A drone's nose camera tilts from level to straight down. Its housing is split through the tilt axis, and this piece closes the rear. Seen along the view, x runs to the left, y up and depth rearward, all from the tilt axis at the housing's middle.

- Front half: outline 25.4 mm wide, from y 8.5 to −11, corners 2.4 mm. Its 4 mm trunnions leave both sides on the tilt axis. Bosses with pilots for 1.4 mm tapping screws at x −8.6 and −2.2, y 0.
- Flat camera cable: 5.5 mm wide, leaves rearward near y −4.8 and flexes as the camera tilts.
- Aircraft: ceiling 9.3 mm above the axis, wall 11.7 mm behind it. Nothing may touch at any tilt.
- Tilt torque up to 8 mN m; dry use.
- 50,000 a year.

Clearance while tilting decides the shape. A square-backed box would swing its corners into the ceiling, so the back is an elliptical barrel 8.4 mm deep. Through the whole 90° it stays at least 0.8 mm below the ceiling and 0.7 mm from the wall.

Loads are small, so it is an ABS injection moulding with 1.1 mm walls. Its rim matches the front half's outline. A half-round notch of 4.1 mm in each side fits over the trunnions.

Two bosses reach forward to the front half's bosses. The screw heads sit in wells under 1.5 mm webs, so they do not stand out of the barrel. A rib joins the bosses to each other and to the side wall. It is 3.2 mm thick, nearly three times the wall, and a solid block between the wells would sink and slow the moulding. That block is therefore cored from behind with a blind hole of 1.4 mm at x −5.4, y 0, which ends 3.6 mm short of the split and leaves 0.9 mm to each well. Between the outer well and the camera's side, rib, boss and wall would make another 2.4 mm of solid, which would sink that side. So the side has a groove at y 0, 1.4 mm wide and 1.2 mm deep, also cut in from behind and ending 3.6 mm short of the split; at least 1 mm is left to the well.

The cable leaves through a slot 9 mm wide and 2.4 mm high, centred at y −4.8. The extra width lets it shift sideways as it flexes.

The model, in build123d:

```python
"""Camera back. z points forward from the tilt axis, so this piece lies at z below 0."""

import math
from build123d import *

CUT, KEEP = Mode.SUBTRACT, Mode.INTERSECT
SIDES = (1, -1)
CAMERA_HALF = 12.7
CAMERA_R = 8.5
CAMERA_DROP = 1.25
CAMERA_WALL = 1.1
TRUNNION_D = 4
CAMERA_SCREWS = (-8.6, -2.2)
BIG, SMALL = 1.7, 1.4  # tapping screws
CLEAR = {BIG: 1.9, SMALL: 1.6}
WELL = {BIG: 3.6, SMALL: 3.1}
WEB = 1.5  # under a screw's head


def lean(height, draft):
    return abs(height) * math.tan(math.radians(draft))


def inset(points, by):
    """A polygon with every side moved inward."""
    turn = math.copysign(1, sum(a[0] * b[1] - a[1] * b[0] for a, b in zip(points, points[1:] + points[:1])))
    out = []
    for a, b, c in zip(points[-1:] + points, points, points[1:] + points[:1]):
        m, n = (Vector(p[1] - q[1], q[0] - p[0]).normalized() * turn for p, q in ((a, b), (b, c)))
        p = Vector(*b) + (m + n) * (by / (1 + m.dot(n)))
        out.append((p.X, p.Y))
    return out


def prism(points, z0, z1, draft=0.7):
    """The polygon at z0, narrowing toward z1."""
    ends = ((points, z0), (inset(points, lean(z1 - z0, draft)), z1))
    return Solid.make_loft([Wire.make_polygon([(x, y, z) for x, y in ring]) for ring, z in ends], ruled=True)


def slab(x0, x1, y0, y1, z0, z1, draft=0.7):
    return prism([(x0, y0), (x1, y0), (x1, y1), (x0, y1)], z0, z1, draft)


def block(x0, x1, y0, y1, z0, z1):
    return Solid.make_box(abs(x1 - x0), abs(y1 - y0), abs(z1 - z0), Plane((min(x0, x1), min(y0, y1), min(z0, z1))))


def peg(x, y, d, z0, z1, draft=0.7):
    """A boss or cored hole of diameter d at z0, narrowing toward z1."""
    base = Plane((x, y, z0), z_dir=(0, 0, z1 - z0))
    if not draft:
        return Solid.make_cylinder(d / 2, abs(z1 - z0), base)
    return Solid.make_cone(d / 2, d / 2 - lean(z1 - z0, draft), abs(z1 - z0), base)


def pin(x, y, d, z0, z1):
    return peg(x, y, d, z0, z1, 0)


def axle(y, z, d, x0, x1):
    return Solid.make_cylinder(d / 2, abs(x1 - x0), Plane((x0, y, z), z_dir=(x1 - x0, 0, 0)))


def well(x, y, size, z0, seat):
    """A counterbore from z0 up to a screw's seat, and the hole through the web above it."""
    return peg(x, y, WELL[size] + 2 * lean(seat - z0, 0.6), z0, seat, 0.6).fuse(pin(x, y, CLEAR[size], seat, seat + WEB + 0.1))


def camera_box(wall, z0, z1):
    with BuildPart() as box:
        with BuildSketch(Plane.XY.offset(z0)), Locations((0, -CAMERA_DROP)):
            RectangleRounded(2 * (CAMERA_HALF - wall), 2 * (CAMERA_R + CAMERA_DROP - wall), 2.4 - wall)
        extrude(amount=z1 - z0, taper=1.5)
    return box.part


def camera_barrel(wall):
    """The back of the camera, rounded to clear the ceiling as it tilts."""
    with BuildPart() as barrel:
        add(camera_box(wall, 0, -CAMERA_R - 1))
        with BuildSketch(Plane.YZ), Locations((-CAMERA_DROP, 0)):
            Ellipse(CAMERA_R + CAMERA_DROP - wall - 0.05, CAMERA_R - wall - 0.1)
        extrude(amount=15, both=True, mode=KEEP)
    return barrel.part


def camera_wells():
    return [well(x, 0, SMALL, -CAMERA_R, -WEB) for x in CAMERA_SCREWS]


with BuildPart() as back:
    add(camera_barrel(0))
    add(camera_barrel(CAMERA_WALL), mode=CUT)
    add([part for x in CAMERA_SCREWS for part in peg(x, 0, 5.3, -CAMERA_R, 0).intersect(camera_barrel(CAMERA_WALL / 2))])
    add(slab(0.6 - CAMERA_HALF, CAMERA_SCREWS[1], -1.6, 1.6, -CAMERA_R + 1.1, -2.5))
    add(camera_wells() + [axle(0, 0, TRUNNION_D + 0.1, s * (CAMERA_HALF - CAMERA_WALL - 0.1), s * 14) for s in SIDES], mode=CUT)
    add(block(-4.5, 4.5, -6, -3.6, -CAMERA_R, -2), mode=CUT)
    # A blind hole between the wells and a groove in the side keep the rib from sinking
    add([peg(sum(CAMERA_SCREWS) / 2, 0, 1.4, -CAMERA_R, -3.6), slab(-CAMERA_HALF - 1, 1.4 - CAMERA_HALF, -0.7, 0.7, -CAMERA_R, -3.6)], mode=CUT)

result = back.part
```
